Three free rollers form one row of a 120 mm omni wheel, held between a pair of plates that this piece makes up. Take the plane of the roller axes and the wheel axis as datum. The rollers turn on pins 3.95 mm thick and 65 mm long, set tangentially 41 mm from the wheel axis, 120 degrees apart. Each roller is 38 mm thick in the middle and, with its washers and end play, takes 57.5 mm along its pin. The plates sit on a 25.9 mm spigot against a shoulder 4.5 mm from the datum, and M4 threads wait there on a 17 mm radius, midway between the rollers. One roller end may carry 300 N. Floor edges up to 4 mm high must pass under the plates. The robot is used indoors. Every wheel has two rows, so 3,600 pieces are needed a year.

At 3,600 a year a mould pays, provided one shape serves both sides of a row. So I split the row in the plane of the pins: each cheek has half-round grooves, and two equal cheeks laid face to face clamp the pins and register on them.

The material is nylon with 30% glass. A pin sits 3.35 mm deep in each groove end, less its chamfer, so 300 N presses with 300 / (3.95 × 3.35) = 23 MPa.

The cheek is 4.5 mm thick, as the hub's shoulder asks, with three arms between roller pockets 57.5 mm wide. The arms end at a 55 mm radius, 5 mm above the floor, and bevel to 53.5 mm at the outer face.

An M3 screw near the tip of each arm closes the pair between the ends of two pins. Its pocket, 5.6 mm across flats and 2 mm deep, takes either the nut or the screw's head, so the same cheek fits on both sides. The sides of the roller pockets have 1 degree of draft.

The part in CadQuery (millimetres):

```python
"""Wheel cheek. z = 0 is the plane of the roller pins, which lie in half-round grooves and register the two cheeks."""

from math import cos, radians, tan
import cadquery as cq

CLEAR = {3: 3.4, 4: 4.5, 5: 5.5, 6: 6.6}
WHEEL_R = 60
ROLLER_AT = 41
CORE_L = 55
PIN_D = 3.95
PIN_L = 65
PIN_GROOVE_L = PIN_L + 0.4
BUSH_PROUD = 0.3
THRUST_WASHER, ROLLER_PLAY = (8, 4, 0.5), 0.9  # DIN 988
BUSH_END = CORE_L / 2 + BUSH_PROUD
CHEEK_GAP = 2 * (BUSH_END + THRUST_WASHER[2]) + ROLLER_PLAY
CHEEK_R, CHEEK_FACE_R, CHEEK_T, CHEEK_SCREW_R, NUT_POCKET, NUT_POCKET_DEPTH = 55, 53.5, 4.5, 48, 5.6, 2
HUB_SPIGOT = 26
HUB_SCREW_R = 17
DRAFT = 1

pocket = (
    cq.Sketch()
    .push([(2 * ROLLER_AT, 0)])
    .circle(WHEEL_R + 1.5)
    .reset()
    .push([(ROLLER_AT, 0)])
    .rect(WHEEL_R, CHEEK_GAP, mode="i")
    .reset()
    .vertices("<X")
    .fillet(2)
)
# The pocket widens upwards, so the cheek's sides lean in by the draft.
roller_pocket = cq.Workplane("XY").placeSketch(pocket).extrude(CHEEK_T + 1, taper=-DRAFT)
pin = cq.Workplane("XZ").center(ROLLER_AT, 0).circle(PIN_D / 2).extrude(PIN_GROOVE_L / 2, both=True)
hub = cq.Workplane(obj=cq.Solid.makeCone(HUB_SPIGOT / 2, HUB_SPIGOT / 2 + CHEEK_T * tan(radians(0.6)), CHEEK_T))

cheek = cq.Workplane(obj=cq.Solid.makeCone(CHEEK_R, CHEEK_FACE_R, CHEEK_T)).cut(hub)
for angle in (0, 120, 240):
    cheek = cheek.cut(roller_pocket.rotate((0, 0, 0), (0, 0, 1), angle))

hub_screws = cq.Workplane("XY").polarArray(HUB_SCREW_R, 60, 360, 3).circle(CLEAR[4] / 2).extrude(CHEEK_T)
cheek_screws = cq.Workplane("XY").polarArray(CHEEK_SCREW_R, 60, 360, 3).circle(CLEAR[3] / 2).extrude(CHEEK_T)
nuts = (
    cq.Workplane("XY", origin=(0, 0, CHEEK_T))
    .polarArray(CHEEK_SCREW_R, 60, 360, 3)
    .polygon(6, NUT_POCKET / cos(radians(30)))
    .extrude(-NUT_POCKET_DEPTH)
)
cheek = cheek.cut(hub_screws).cut(cheek_screws).cut(nuts)

for angle in (0, 120, 240):
    cheek = cheek.cut(pin.rotate((0, 0, 0), (0, 0, 1), angle))

result = cheek
```
